Each resist pump of a spin coater fills through a ball valve, and this part houses the ball and joins it to the pump. From the mouth of the pump's port it meets a G1/8 thread 8 mm deep, then from 10.7 to 12.9 mm a smooth 8 mm bore for an O-ring 5.5 × 1.5, and then a 4 mm passage; at its other end it takes a seat with an M16 × 1 stud 10.2 mm long, whose flat end must seal and whose 90° cone holds an 8 mm ball under a spring 7 mm across and 7.95 mm long as fitted. Resist and PGMEA pass the lifted ball at 0.5 mL/s and 20 to 25 °C, the pump then presses back with up to 0.49 MPa, and 120 are needed a year.

The body must guide a ball, let resist past it and seal at both ends. PCTFE withstands resist and PGMEA and creeps less than PTFE under a tightened thread. It is turned from bar, with drilled flutes and milled flats, as 120 a year would not repay a mould.

An 8.3 mm bore leaves the ball 0.15 mm all round. Three 5 mm flutes reach 2.3 mm beyond the ball and run 2.5 mm deeper than the spring's seat, so resist passes under the spring into the 4 mm bore. The rim of the 7.2 mm spring pocket stops the ball after 3 mm. The flutes end 6.3 mm from the axis, which leaves an unbroken ring for the seat's flat end.

On the pump's side the G1/8 stud ends in a 5.6 mm nose. In the 8 mm bore this squeezes the O-ring from 1.5 to 1.2 mm.

CAD program (CadQuery, mm):

```python
"""Check valve body."""

import cadquery as cq

G_EIGHTH = 9.73
RELIEF, RELIEF_W, THREAD_LEAD = 0.8, 2, 0.7  # depth and width of the relief, and the chamfer, of threads of 1 mm pitch
GLAND_W = 2
RESIST_WAY = 4
PORT_STUD = 7
PORT_BORE, PORT_LAND, PORT_NOSE = (8, 12.9), 10.8, 5.6  # an O-ring on each nose passes clear through the thread, and seals in the bore behind it
CHECK_D = 20
CHECK_NECK = 14
CHECK_CONE_Z = 17
CHECK_SHOULDER = 24
CHECK_FLATS = 17
CHECK_THREAD = 16
CHECK_NOSE = 10
CHECK_RELIEF = 3
BALL_ROOM = (8.3, 6.4)
SPRING_POCKET = (7.2, 12)
FLUTE_D, FLUTE_L, FLUTES = 5, 14.5, (7.6, 3, 90)  # their circle, number and first angle
BODY_FLATS_Z = 10


def drill(d, depth):
    return cq.Workplane("XY").circle(d / 2).extrude(depth)


def stud(d, root, tip):
    """The profile of a thread of 1 mm pitch, from the relief at its shoulder to the chamfer at its tip."""
    r = d / 2
    return [(r - RELIEF, root), (r - RELIEF, root + RELIEF_W), (r, root + RELIEF_W), (r, tip - THREAD_LEAD), (r - THREAD_LEAD, tip)]


def nose(root, start=0):
    """The profile of a land that starts so deep in a port, and of the nose that carries its O-ring; root is the port's mouth."""
    r, land = PORT_BORE[0] / 2 - 0.05, root + PORT_LAND
    return [(r, root + start), (r, land), (PORT_NOSE / 2, land), (PORT_NOSE / 2, land + GLAND_W)]


def spanner_flats(z0, z1, flats=CHECK_FLATS):
    return (
        cq.Workplane("XY", origin=(0, 0, z0))
        .pushPoints([(0, -0.75 * flats), (0, 0.75 * flats)])
        .rect(2 * flats, flats / 2)
        .extrude(z1 - z0)
    )


def make_valve_body(*tail):
    """The seat's nose seals on z = 0. Three lands guide the ball; resist passes between them and under the spring, toward +z. tail: the profile over its shoulder."""
    r, way, thread, neck = CHECK_D / 2, RESIST_WAY / 2, CHECK_THREAD / 2, CHECK_NECK / 2
    profile = [
        (way, 0),
        (thread, 0),
        (thread, -CHECK_NOSE),
        (r, -CHECK_NOSE),
        (r, CHECK_CONE_Z),
        (neck, CHECK_SHOULDER),
        *tail,
        (way, tail[-1][1]),
    ]
    circle_d, count, start = FLUTES
    flutes = cq.Workplane("XY").polarArray(circle_d / 2, start, 360, count).circle(FLUTE_D / 2).extrude(FLUTE_L)
    return (
        cq.Workplane("XZ")
        .polyline(profile)
        .close()
        .revolve(360, (0, 0, 0), (0, 1, 0))
        .cut(drill(CHECK_THREAD + 0.3, -CHECK_RELIEF))
        .cut(drill(*BALL_ROOM))
        .cut(drill(*SPRING_POCKET))
        .cut(flutes)
        .cut(spanner_flats(BODY_FLATS_Z, CHECK_SHOULDER))
    )


def port_stud(root):
    """The profile of a G1/8 stud with its nose."""
    return [*stud(G_EIGHTH, root, root + PORT_STUD), *nose(root, PORT_STUD)]


result = make_valve_body(*port_stud(CHECK_SHOULDER))
```
